- Carries a hand lever's turn through an aluminium lid to a crank in the oil room below.
- Heights are from the top of the lid's boss.
- Boss: a 12 mm reamed bore, 33.8 mm long, with a tapered mouth at the bottom.
- Lever: sits on the boss, 14 mm high, with a 4 mm cross hole at +7 mm.
- Crank: 12 mm thick, from -34 to -46 mm, with a 4 mm cross hole at -40 mm. Its pin hole is at right angles to the lever's.
- A 9 x 2 O-ring must keep oil in and rain out; it enters from below.
- Torque by hand: 15 N m. Swing: 9.7 degrees each way.
- Make 200 a year.

A plain turned rod does the job: 60 mm long, from the lever's top to the crank's underside, with no shoulders, so it can be pushed up through the lid.

The diameter is 11.94 mm. The 0.06 mm taken off leaves room for zinc plating and for turning in the 12 mm bore.

The O-ring groove is centred 10 mm below the boss's top, well above the tapered mouth, so the ring is fully squeezed in the straight bore. Its floor is 9 mm across, which squeezes the 2 mm cord by 0.5 mm. This is also the weakest section: 15 N m gives about 105 MPa in torsion, easy for C45.

Two 4 mm cross holes, turned 90 degrees to each other, fix the crank square to the lever.

CAD program (FreeCAD, mm):

```python
"""Clutch shaft."""

import FreeCAD as App
import Part
from FreeCAD import Vector

EDGE = 0.5  # chamfer on turned edges
RING_GROOVE = 2.65
RING_DEPTH = 1.5
PLATED_PLAY = 0.06
LEVER_W = 116
LID_BOSS_UNDER = 82.2
LEVER_HUB = 14
CLUTCH_SHAFT_D = 12
CROSS_PIN = 4
CRANK_T = 12
CRANK_W = LID_BOSS_UNDER - 0.2 - CRANK_T


def ring_groove(d, middle):
    base = Vector(0, 0, middle - RING_GROOVE / 2)
    groove = Part.makeCylinder(d / 2 + 1, RING_GROOVE, base)
    return groove.cut(Part.makeCylinder(d / 2 - RING_DEPTH, RING_GROOVE, base))


CRANK_Z = CRANK_W - LEVER_W
CLUTCH_RING_AT = -10

shaft = Part.makeCylinder((CLUTCH_SHAFT_D - PLATED_PLAY) / 2, LEVER_HUB - CRANK_Z, Vector(0, 0, CRANK_Z))
shaft = shaft.makeChamfer(EDGE, [e for e in shaft.Edges if isinstance(e.Curve, Part.Circle)])
shaft = shaft.cut(ring_groove(CLUTCH_SHAFT_D, CLUTCH_RING_AT))
for x, y, z in ((0, 1, LEVER_HUB / 2), (1, 0, CRANK_Z + CRANK_T / 2)):
    along = Vector(x, y, 0)
    start = Vector(0, 0, z) - along * CLUTCH_SHAFT_D
    shaft = shaft.cut(Part.makeCylinder(CROSS_PIN / 2, 2 * CLUTCH_SHAFT_D, start, along))

result = shaft
Part.show(result)
```
